- Surrounds the knob of an outdoor electric grill, hides the screws under it and presses a seal against the control panel.
- Datum: the panel's flat round seat, 80.5 mm across, and the shaft's axis.
- Shaft: 6 mm. Two M4 screws, 14 mm to each side of it, pass through this part into the thermostat behind the panel; heads 8 mm wide and 3.1 mm high.
- Seal: a silicone disc, 56 mm across and 1 mm thick, to be squeezed by about a fifth.
- Knob: 57 mm across; its underside is 7 mm above the seat; it turns 270°.
- Room: 90 mm across and 16 mm high.
- Load: the clamping force of two small screws, and knocks.
- Spray, sun and greasy fingers; should look like bright metal.
- 100,000 a year.

The ring must look like metal yet have a hollow, stepped shape, which suits a moulding in PC-ABS, chrome plated.

Its outer rim stands on the seat, and the floor inside is set up by 0.8 mm. The screws pull the rim down until it lands, so that the 1 mm seal is squeezed to about 0.8 mm. With a disc of solid silicone they wouldn't: at a modulus of about 2 MPa, a fifth takes 0.4 MPa over some 2400 mm², or nearly 1000 N, even if the rubber spreads freely. The floor would bow round the screws first, and the rim would stay up to 0.2 mm off the seat. So the seal's designer is asked for soft closed-cell silicone sponge, 56 mm across and 1 mm thick, which gives by a fifth at under 0.035 MPa, or 85 N. The 0.8 mm under the floor is drawn for this seal.

The floor is 2.4 mm thick and its top lies 3.2 mm above the seat. A screw head then ends at 6.3 mm, 0.7 mm below the knob. Round the knob a wall rises to 12 mm, 5 mm past the knob's underside, with a bit over 1 mm of play, so screws and gap are out of sight.

From there the face slopes to an outside diameter of 83 mm. The underside is cored to leave walls of about 2 mm, which avoids sink marks that chrome would show. The rim overhangs the seat by 1.25 mm, so the gate's trace can sit beneath it.

CAD program (CadQuery, mm):

```python
"""Trim ring."""

import cadquery as cq

ring_d = 83
ring_floor = 3.2
knob_d = 57
shaft_d = 6
regulator_holes = (-14, 14)
gasket_room = 0.8  # squeezes a 1 mm seal of soft silicone sponge by a fifth
m4_hole = 4.5


def outline(corners):
    """A face through corners (u, v) or (u, v, radius)."""
    points = [c[:2] for c in corners]
    sketch = cq.Sketch().polygon(points + points[:1])
    for c in corners:
        if len(c) > 2:
            corner = cq.selectors.NearestToPointSelector((c[0], c[1], 0))
            sketch = sketch.reset().vertices(corner).fillet(c[2])
    return sketch.reset()


def revolved(section):
    return cq.Workplane("XZ").placeSketch(section).revolve(360, (0, 0, 0), (0, 1, 0))


ring_inner = knob_d / 2 + 1.5


def ring_corners():
    return [(0, gasket_room), (0, ring_floor), (ring_inner - 0.4, ring_floor), (ring_inner, 12, 1), (ring_inner + 4, 12, 2), (ring_d / 2 - 0.3, 5, 2), (ring_d / 2, 0),
            (ring_inner + 3, 0), (ring_inner + 3, gasket_room)]


ring = revolved(outline(ring_corners()))
groove = revolved(outline([(ring_inner + 1.7, 0), (ring_inner + 2, 9.8), (ring_inner + 3.3, 9.8), (ring_d / 2 - 2.4, 4), (ring_d / 2 - 2.2, 0)]))
shaft_hole = cq.Workplane("XY").circle((shaft_d + 1) / 2).extrude(ring_floor + 1)
screw_holes = (
    cq.Workplane("XY")
    .pushPoints([(0, y) for y in regulator_holes])
    .circle(m4_hole / 2)
    .extrude(ring_floor + 1)
)

result = ring.cut(groove).cut(shaft_hole).cut(screw_holes)
```
